A key panel stands on the flat deck of a mower's lid, and rain or a hose must not get in under its wall. We need the seal between the two, 30,000 a year.

Take the deck as z 0. The reference outline has corners at (−67, ±61), (−52, ±80), (53, ±72) and (62, ±57) mm, with 5 mm radii. The foot of the panel's wall lies between offsets of 4.2 and 6.7 mm outside that outline, at z 2. Twelve screws inside the wall hold it there. Inside the seal stands the rim of a rubber key mat, which reaches an offset of 3.6 mm. Both faces are plain mouldings and may be slightly uneven. The joint stays closed for years, outdoors, in sun and frost.

The gap is fixed at 2 mm by the panel's screws, so the seal has to fill it and push back gently. Solid rubber squeezed enough to follow uneven mouldings would bow the wall between the screws. Closed-cell foam is soft and doesn't soak up water. It has to be EPDM, which stands sun and frost; polyethylene foam would stay flat under the wall and stop pushing back.

I take 3 mm sheet. Pressed to 2 mm it loses a third of its thickness, which leaves 1 mm to take up unevenness. The band runs from an offset of 3.7 mm to one of 7 mm. It is 3.3 mm wide under a 2.5 mm wall, so the wall still stands fully on foam if the ring lies a few tenths off. The inner edge just clears the key mat.

The part is flat and has one thickness, so a steel-rule die cuts it from sheet as one closed ring, with no joint to leak.

The model, in build123d:

```python
"""Panel gasket. Drawn free: the panel's wall squeezes it by a third."""

import math
from build123d import *

KEY_WINDOW = [(-67, 61, 5), (-52, 80, 5), (53, 72, 5), (62, 57, 5)]  # half of the reference outline: x, y, corner radius
GASKET_T = 3


def turn_of(points):
    """1 if the points run anticlockwise, else -1."""
    return 1 if sum(a[0] * b[1] - a[1] * b[0] for a, b in zip(points, points[1:] + points[:1])) > 0 else -1


def outline(points, plane=Plane.XY):
    """A flat face through points (x, y) or (x, y, corner radius)."""
    points = points[:: turn_of(points)]
    corners, runs = [Vector(p[0], p[1]) for p in points], []
    for k, here in enumerate(corners):
        radius = points[k][2] if len(points[k]) > 2 else 0
        back, on = (corners[k - 1] - here).normalized(), (corners[(k + 1) % len(corners)] - here).normalized()
        half = math.radians(back.get_angle(on)) / 2
        reach = radius / math.tan(half)
        runs.append((here + back * reach, here + (back + on).normalized() * (radius / math.sin(half) - radius), here + on * reach) if radius else (here,))
    edges = []
    for run, following in zip(runs, runs[1:] + runs[:1]):
        if len(run) == 3:
            edges.append(Edge.make_three_point_arc(*run))
        edges.append(Edge.make_line(run[-1], following[0]))
    return plane * Face(Wire(edges))


def both(half):
    """The whole outline from its half at +y."""
    return half + [(p[0], -p[1], *p[2:]) for p in half[::-1] if p[1]]


def grown(points, by):
    """The outline moved outward, corner radii with it."""
    corners, out = [Vector(p[0], p[1]) for p in points], []
    turn = turn_of(points)
    for k, here in enumerate(corners):
        a, b = (here - corners[k - 1]).normalized(), (corners[(k + 1) % len(corners)] - here).normalized()
        new = here + Vector(a.Y + b.Y, -a.X - b.X) * (turn * by / (1 + a.dot(b)))
        radius = max(points[k][2] + by * math.copysign(1, turn * a.cross(b).Z), 0.5) if len(points[k]) > 2 else 0
        out.append((new.X, new.Y, radius) if radius else (new.X, new.Y))
    return out


def key_outline(by):
    return grown(both(KEY_WINDOW), by)


GASKET = key_outline(7), key_outline(3.7)

with BuildPart() as gasket:
    extrude(outline(GASKET[0]), amount=GASKET_T)
    extrude(outline(GASKET[1]), amount=GASKET_T, mode=Mode.SUBTRACT)

result = gasket.part
```
